Two of these, with two of the opposite hand, hold up a 41 kg vertical-landing aircraft whose flat belly is 172 mm above the ground. The leg is held under the belly by two M5 screws, 28 and 60 mm to the right of the aircraft's centreline, and has to put its foot about 200 mm from that line. It must absorb a landing at 0.8 m/s with a quarter of the mass on it, while the rotors still carry the weight, and spring back. A hatch between the front and rear legs has to stay free: it begins 75 mm behind the front leg's screws and ends 31 mm ahead of the rear leg's. We need 100 a year, for use outdoors.

A landing is a matter of energy, so the leg should be a spring. I cut it from 3 mm 42CrMo4, bend and drill it while soft, then harden it to a spring temper and paint it.

The flat top bolts to the belly. A 50° slope takes the load outward, and the last 20 mm stand upright as the foot. Both bends have an inside radius of 9 mm.

The width follows the bending moment: 85 mm at the root, narrowing to a neck about 24 mm wide and then to 14 mm at the foot. A 20 mm radius eases the neck. I estimate the stiffness at 16 N/mm, still to be tested, which gives 0.8 × √(10,250 × 16) = 320 N. Just below the neck, 90 mm inboard of the foot, the section of 23 × 3 mm sees 320 × 90 / 35 = 820 MPa. Soft steel would stay bent.

The root reaches 16 mm ahead of the screws and 69 mm behind them, clear of the hatch in both places.

CAD program (FreeCAD, mm):

```python
"""Right leg."""

import math
import FreeCAD as App
import Part
from FreeCAD import Vector

BELLY = 172
LEG_T = 3
LEG_R = 9
LEG_SLOPE = 50
FOOT_Y = 198
FOOT_H = 20
LEG_ROOT, LEG_NECK, LEG_NECK_R, LEG_FOOT, LEG_GUSSET, LEG_INNER = 85, 24, 20, 14, 38, 18
LEG_BOLT_X = 16
LEG_BOLT_YS = (28, 60)


def polar(r, angle):
    return Vector(0, r * math.cos(math.radians(angle)), r * math.sin(math.radians(angle)))


def prism(points, z, height):
    face = Part.Face(Part.makePolygon([Vector(x, y, z) for x, y in [*points, points[0]]]))
    return face.extrude(Vector(0, 0, height))


def walk(start, heading, steps, t):
    """Point and heading at each station along the underside of a bent sheet. A step is a flat's length, or (angle, inside radius)."""
    point, stations = start, []
    for step in steps:
        stations.append((point, heading))
        if isinstance(step, tuple):
            reach = step[1] + t if step[0] > 0 else -step[1]
            point = point + polar(reach, heading + 90) - polar(reach, heading + step[0] + 90)
            heading += step[0]
        else:
            point = point + polar(step, heading)
    return [*stations, (point, heading)]


def strip(start, heading, steps, t):
    """The section of a bent sheet, in y and z."""
    stations = walk(start, heading, steps, t)
    sides = []
    for up in (0, t):
        side = []
        for (p, h), (q, k), step in zip(stations, stations[1:], steps):
            a, b = p + polar(up, h + 90), q + polar(up, k + 90)
            if isinstance(step, tuple):
                m, mh = walk(p, h, [(step[0] / 2, step[1])], t)[-1]
                side.append(Part.Arc(a, m + polar(up, mh + 90), b).toShape())
            else:
                side.append(Part.LineSegment(a, b).toShape())
        sides.append(side)
    first, last = [Part.LineSegment(p, p + polar(t, h + 90)).toShape() for p, h in (stations[0], stations[-1])]
    return Part.Face(Part.Wire([*sides[0], last, *reversed(sides[1]), first]))


LEG_SLANT = (BELLY - LEG_T - LEG_R - FOOT_H) / math.sin(math.radians(LEG_SLOPE))
LEG_FLANGE = FOOT_Y - LEG_R - LEG_SLANT * math.cos(math.radians(LEG_SLOPE)) - LEG_INNER
LEG = (Vector(0, LEG_INNER, BELLY - LEG_T), 0, [LEG_FLANGE, (-LEG_SLOPE, LEG_R), LEG_SLANT, (LEG_SLOPE - 90, LEG_R), FOOT_H], LEG_T)

(hip, _), (knee, _) = walk(*LEG)[2:4]
slant = App.Placement(hip, App.Rotation(Vector(1, 0, 0), -LEG_SLOPE))

leg = strip(*LEG).extrude(Vector(LEG_ROOT, 0, 0))

waste = prism([(LEG_ROOT + 1, 2), (LEG_NECK, LEG_GUSSET), (LEG_FOOT, LEG_SLANT), (LEG_FOOT, LEG_SLANT + 20), (LEG_ROOT + 1, LEG_SLANT + 20)], -20, 40)
neck = [e for e in waste.Edges if e.CenterOfMass.distanceToPoint(Vector(LEG_NECK, LEG_GUSSET, 0)) < 0.01]
waste = waste.makeFillet(LEG_NECK_R, neck).transformed(slant.toMatrix())

foot = Part.makeBox(LEG_ROOT - LEG_FOOT, 20, knee.z, Vector(LEG_FOOT, FOOT_Y - 10, 0))

corner = prism([(2 * LEG_BOLT_X, LEG_INNER), (LEG_ROOT, LEG_INNER), (LEG_ROOT, LEG_INNER + LEG_FLANGE - 8)], BELLY - LEG_T, LEG_T)
bolts = [Part.makeCylinder(2.75, LEG_T, Vector(LEG_BOLT_X, y, BELLY - LEG_T)) for y in LEG_BOLT_YS]

for tool in [waste, foot, corner, *bolts]:
    leg = leg.cut(tool)

result = leg.removeSplitter()
Part.show(result)
```
